This is the front half of a robot's wrist housing, 200 a year. The datum is the pitch axis where it crosses the parting plane; depths run forward from that plane. A reducer 54 mm across ends at 19 mm and its 38 mm output at 25 mm, with six M3 threads on 47.5 mm. It peaks at 28 N m. The hand's ear passes at 26 mm.

The forearm's axis runs 9 mm below. A cross shaft 80 mm back turns in a boss with a 24 mm shank, seated at 34 mm. The forearm's 22 mm rod ends 9 mm behind that shaft, where greased mitre gears mesh. Its 68 mm tube, 52 mm inside, has two 16 mm tongues, each with an M4 bolt 30 mm off the forearm's axis, level with the cross shaft. Two M3 screws join the halves near the reducer. A 24 × 37 mm drive module, held by two M2.5 screws, and its cables need room inside.

A tapering shell with pockets would take long to mill, and 200 a year don't repay a die. Investment casting in A356 gives the shape; only seats, holes and the parting face, with 0.6 mm of stock, are machined.

- The reducer sits in a 54 mm bore against a 6 mm lip with a 39 mm opening. Its screw heads sink into the lip, so the hand's ear passes freely. The wall beside the bore is about 4 mm at its thinnest.
- The 24 mm bore for the boss and half of the rod's 22.1 mm bore are cut in the same piece. The rod's bore ends in a floor, which sets the mesh of the mitre gears.
- A cast wall round those gears keeps their grease from the drive module, which has a pocket 14 mm deep.
- Machined seats take half of each forearm tongue, and the M4 bolts pinch them.

A 9 mm hole admits the supply cable, and a 7 mm hole lets one out.

CAD program (CadQuery, mm):

```python
"""Wrist front.

The origin lies in the parting plane on the forearm's axis, 80 mm ahead of the cross shaft; x points toward the hand, y down and z forward.
The pitch axis, called J5 below, crosses that plane at x = -0.5, y = -9.1.
"""

import math
import cadquery as cq

TIGHT = 0.03            # on the shaft at a press fit
BOND = 0.1              # off the shaft at a bonded seat
LEAD_IN = 0.5
PITCH = {2: 0.4, 2.5: 0.45, 3: 0.5, 4: 0.7, 5: 0.8, 6: 1, 8: 1.25, 10: 1.5, 16: 1.5}
CLEARANCE = {2: 2.4, 2.5: 2.9, 3: 3.4, 4: 4.5, 5: 5.5, 6: 6.6, 8: 9}
COUNTERBORE = {2: 4.2, 2.5: 5, 3: 6.2, 4: 8.2, 5: 10.2, 6: 11, 8: 14.5}

FOREARM_LONG, FOREARM_ANGLE = 480, 190.1
WRIST_LINK_LONG, WRIST_LINK_ANGLE = 80, 183.6     # from the cross shaft to J5, which lies 9 above the roll axis
CHANNEL_D, CHANNEL_BORE, CHANNEL_TONGUE, CHANNEL_HALF = 68, 52, 21, 8
ROD_D = 22

WRIST_HEAD = 37
WRIST_CENTRE = (-5, -3)
WRIST_HALF = 25
WRIST_CROSS = -WRIST_LINK_LONG
WRIST_LUG = (-68, 43, 14)
WRIST_BOLTS = 30
WRIST_NOSE, WRIST_NOSE_LONG = 28, 8
WRIST_PAD, WRIST_PAD_Z = 36, 34
WRIST_BORE = 24
WRIST_OPENING = 39
WRIST_ROOM = (-91, -38, 23, 14)
WRIST_CABLE = (19, 9)
WRIST_EXIT = 7
WRIST_ROWS = (  # along, high, wide, corner, middle
    (-95, 66, 66, 32, 0),
    (-85, 66, 66, 32, 0),
    (-74, 66, 65, 31, 0),
    (-58, 63, 56, 24, -2.5),
    (-42, 64, 48, 14, -4.5),
    (-20, 69, 47, 8, -9),
)

WRIST_DRIVE_T, WRIST_DRIVE_SCREWS = 2, (8, 11)
GEAR_PAN_END, GEAR_PAN_HALF = -66, 14  # with the front half, the rod and the boss it shuts the mitre gears and their grease in
J5_REDUCER_D, J5_REDUCER_OUT_LONG = 54, 6

TILT = math.radians(WRIST_LINK_ANGLE - FOREARM_ANGLE)
PITCH_AXIS = cq.Workplane(cq.Plane(                     # J5 in the wrist's housing
    origin=(WRIST_LINK_LONG * (math.cos(TILT) - 1), WRIST_LINK_LONG * math.sin(TILT), 0),
    xDir=(math.cos(TILT), math.sin(TILT), 0),
    normal=(0, 0, 1),
))
ROD_END = 471 - FOREARM_LONG - WRIST_LINK_LONG          # in the wrist's housing


def both(size):
    return -size, size


def block(x, y, z, corner):
    """A block between two values on each axis, with its upright edges rounded."""
    return (
        cq.Workplane("XY")
        .box(x[1] - x[0], y[1] - y[0], z[1] - z[0], centered=False)
        .edges("|Z")
        .fillet(corner)
        .translate((x[0], y[0], z[0]))
    )


def round_bar(d, x0, x1, y=0, z=0):
    """A bar along x."""
    return cq.Workplane("YZ", origin=(x0, y, z)).circle(d / 2).extrude(x1 - x0)


def section(x, high, wide, r, middle):
    """A rounded rectangle across the wrist."""
    y0, y1 = middle - high / 2, middle + high / 2
    z0, z1 = -wide / 2, wide / 2
    k = r * (1 - math.sqrt(0.5))
    return (
        cq.Workplane("YZ", origin=(x, 0, 0))
        .moveTo(y0, z0 + r)
        .threePointArc((y0 + k, z0 + k), (y0 + r, z0))
        .lineTo(y1 - r, z0)
        .threePointArc((y1 - k, z0 + k), (y1, z0 + r))
        .lineTo(y1, z1 - r)
        .threePointArc((y1 - k, z1 - k), (y1 - r, z1))
        .lineTo(y0 + r, z1)
        .threePointArc((y0 + k, z1 - k), (y0, z1 - r))
        .close()
        .val()
    )


def tapped(d, long, grip, plane, places):
    """Blind tapped holes for a set of screws, with the tap drill going on."""
    pitch = PITCH[d]
    end = long - grip + 1.5 * pitch
    thread = plane.pushPoints(places).circle(d / 2).extrude(end)
    drill = plane.pushPoints(places).circle((d - pitch) / 2).extrude(end + 2 * pitch)
    return thread.union(drill)


start = WRIST_ROWS[0][0]

# the outside of the wrist
head = (
    PITCH_AXIS.workplane(offset=-WRIST_HALF)
    .moveTo(*WRIST_CENTRE)
    .circle(WRIST_HEAD)
    .extrude(2 * WRIST_HALF)
    .edges("%CIRCLE")
    .fillet(4)
)
sleeve = cq.Workplane(obj=cq.Solid.makeLoft([section(*row) for row in WRIST_ROWS]))
body = (
    head.union(sleeve)
    .union(block((start, WRIST_LUG[0]), both(WRIST_LUG[1]), both(WRIST_LUG[2] + 2), 2))
    .union(round_bar(WRIST_NOSE, start - WRIST_NOSE_LONG, start))
)

# the front half, with the pad over the cross shaft
half = body.intersect(cq.Workplane("XY").box(400, 400, 100, centered=(True, True, False)))
half = half.union(cq.Workplane("XY", origin=(WRIST_CROSS, 0, 0)).circle(WRIST_PAD / 2).extrude(WRIST_PAD_Z))

# the room inside
room = block(WRIST_ROOM[:2], both(WRIST_ROOM[2]), (0, WRIST_ROOM[3]), 4)
room = room.cut(block((WRIST_ROOM[0] - 5, GEAR_PAN_END + 0.5), both(GEAR_PAN_HALF + 0.5), (-1, WRIST_ROOM[3] + 1), 4))   # the wall round the mitre gears
half = half.cut(room)

half = half.cut(round_bar(ROD_D + BOND, start - WRIST_NOSE_LONG, ROD_END))      # its floor sets the cone distance of the mitre gears

# the bolts pinch the channel's tongues in these seats
seat = block((start - 10, start + CHANNEL_TONGUE + 3), (CHANNEL_BORE / 2, CHANNEL_D / 2 + 0.3), both(CHANNEL_HALF - TIGHT), 3.2)
half = half.cut(seat).cut(seat.mirror("XZ"))

# the reducer's seat, its opening and its case screws
half = half.cut(PITCH_AXIS.circle(J5_REDUCER_D / 2).extrude(WRIST_HALF - J5_REDUCER_OUT_LONG))
half = half.cut(PITCH_AXIS.circle(WRIST_OPENING / 2).extrude(WRIST_HALF))
half = (
    half.copyWorkplane(PITCH_AXIS.workplane(offset=WRIST_HALF))
    .polarArray(47.5 / 2, 30, 360, 6)
    .cboreHole(CLEARANCE[3], COUNTERBORE[3], 3.3)
)

# the cross shaft's bore with its lead-in, and the wrist bolts on either side
half = (
    half.copyWorkplane(cq.Workplane("XY", origin=(WRIST_CROSS, 0, WRIST_PAD_Z)))
    .pushPoints([(0, 0)])
    .cskHole(WRIST_BORE, WRIST_BORE + 2 * LEAD_IN, 90)
    .pushPoints([(0, -WRIST_BOLTS), (0, WRIST_BOLTS)])
    .cboreHole(CLEARANCE[4], COUNTERBORE[4], WRIST_PAD_Z - 12)
)

# tapped holes for the screws from the rear half and for the wrist drive
half = half.cut(tapped(3, 20, 15, PITCH_AXIS, [(-30, -21), (-30, 21)]))
drive = cq.Workplane("XY", origin=(-52, 0, WRIST_ROOM[3]))
half = half.cut(tapped(2.5, 6, WRIST_DRIVE_T, drive, [(s * WRIST_DRIVE_SCREWS[0], -s * WRIST_DRIVE_SCREWS[1]) for s in (-1, 1)]))

# the cables' way in and out
half = half.cut(round_bar(9, start, WRIST_ROOM[0] + 5, *WRIST_CABLE))
half = half.cut(cq.Workplane("XZ", origin=(-58, 1 - WRIST_ROOM[2], 9)).circle(WRIST_EXIT / 2).extrude(WRIST_HALF + 1))

result = half
```
